On the outside wall of a glove box, the mains inlet and the live joints behind it need a housing that can be taken off for service. Two M4 studs stand on the wall 152 mm apart, each with a foot 0.8 mm high; take the point midway between them as datum. Along their line at +38 mm a feedthrough stands 14 mm out, with a 30 mm hexagon; an earth stud is at +2 and 18 mm to the side. The bought inlet snaps into a 47 x 27.5 mm cut-out in 1.2 mm sheet, reaches 24 mm in, and has spade terminals behind. The cord is plugged in by hand from outside. Room for the housing and its inlet ends 80 mm from the wall; the cord's connector and bend may stand out beyond that, to about 150 mm; 200 a year.

The inlet's clips want 1.2 mm sheet, so the whole box is 1.2 mm stainless, cut by laser and folded. It stays bare and needs no welding.

It measures 130 x 70 mm and stands 60 mm off the wall, open on the wall side. With the inlet 24 mm deep, 36 mm is left behind it for spades and bending wires. The cut-out is 28 mm to one side of the middle and the feedthrough 38 to the other, so the two do not stand over each other. At each end an 18 mm ear turns outward with a 4.5 mm hole for its stud. The ears rest on the studs' feet, and the long sides stop 0.5 mm short of the wall, so they do not hold the ears up. The folded corners are left open as slits of under 2 mm. Two nuts free the box.

The model, in build123d:

```python
"""Inlet box. Folded from sheet and open toward the wall; its two ears lie on weld studs."""

from build123d import *

INLET_BOX = (130, 70, 60)
BOX_T = 1.2
EAR = 18
INLET_X = -28
INLET_CUT = (47, 27.5)
EAR_X = INLET_BOX[0] / 2 + EAR - 7
STUD_FOOT = 0.8


def bore(d, start, end, places=((0, 0),)):
    """Cuts holes along Z."""
    with Locations(*[(x, y, (start + end) / 2) for x, y, *_ in places]):
        Cylinder(d / 2, abs(end - start), mode=Mode.SUBTRACT)


(x, y, z), t = [v - BOX_T / 2 for v in (INLET_BOX[0] / 2, INLET_BOX[1] / 2, INLET_BOX[2])], BOX_T
ear, tip = STUD_FOOT + t / 2, INLET_BOX[0] / 2 + EAR
with BuildPart() as box:
    for plane, corners, half in ((Plane.XZ, [(-tip, ear), (-x, ear), (-x, z), (x, z), (x, ear), (tip, ear)], y - 1.5 * t),
                                 (Plane.YZ, [(-y, 0.5), (-y, z), (y, z), (y, 0.5)], x - 1.5 * t)):
        with BuildSketch(plane):
            with BuildLine():
                FilletPolyline(*corners, radius=1.5 * t)
            trace(line_width=t)
        extrude(amount=half, both=True)
    with Locations((INLET_X, 0, z)):
        Box(*INLET_CUT, t, mode=Mode.SUBTRACT)
    bore(4.5, 0, 2 * ear, [(-EAR_X, 0), (EAR_X, 0)])

result = box.part
```
